A servo motor's 22 mm shaft carries a keyed pinion that drives the slewing gear of an industrial arm, and something must keep the pinion from creeping off. The pinion stands 1 mm past the shaft's end. Its end face is flat from the 23 mm mouth of its bore to the tooth roots at 43 mm, and the shaft has an M6 thread 14 mm deep. The gear housing's floor lies 7 mm beyond the pinion. The teeth are straight, so they give no steady end thrust; the parts run in grease at up to 2,500 rpm. Yearly need: 600.

With only 7 mm to the housing floor, a washer with a raised screw head would be tight. I use a 4 mm washer with a countersunk M6 screw, flush with its face, which leaves 3 mm clear.

The outside is 32 mm. That bears on a ring of the pinion's end about 4 mm wide, and stays well inside the tooth roots. Since the pinion stands proud of the shaft, the screw clamps the pinion and the washer never bottoms on the shaft's end. The countersink opens to 13.4 mm and leaves a short 6.6 mm bore under it.

The load is only the screw's clamp, so free-cutting steel does. The washer is turned from bar, its edges are chamfered, and it is blackened.

The model, in FreeCAD:

```python
"""Pinion washer. ."""

import FreeCAD as App
import Part
from FreeCAD import Vector

CLEARANCE = {3: 3.4, 4: 4.5, 5: 5.5, 6: 6.6, 8: 9, 10: 11, 12: 13.5}
SUNK_HEAD = 2.24  # ISO 10642, times the thread


def turned(profile):
    """A closed profile of (diameter, height) revolved about the Z axis."""
    points = [Vector(d / 2, 0, z) for d, z in profile]
    face = Part.Face(Part.makePolygon(points + points[:1]))
    return face.revolve(Vector(0, 0, 0), Vector(0, 0, 1), 360)


WASHER_D = 32
WASHER_THICK = 4
PINION_SCREW_D = 6


def pinion_washer_profile():
    bore = CLEARANCE[PINION_SCREW_D]
    head = SUNK_HEAD * PINION_SCREW_D
    return [
        (bore, 0),
        (WASHER_D - 2 * 0.4, 0),
        (WASHER_D, 0.4),
        (WASHER_D, WASHER_THICK - 0.8),
        (WASHER_D - 2 * 0.8, WASHER_THICK),
        (head, WASHER_THICK),
        (bore, WASHER_THICK - (head - bore) / 2),
    ]


washer = turned(pinion_washer_profile())

result = washer
Part.show(result)
```
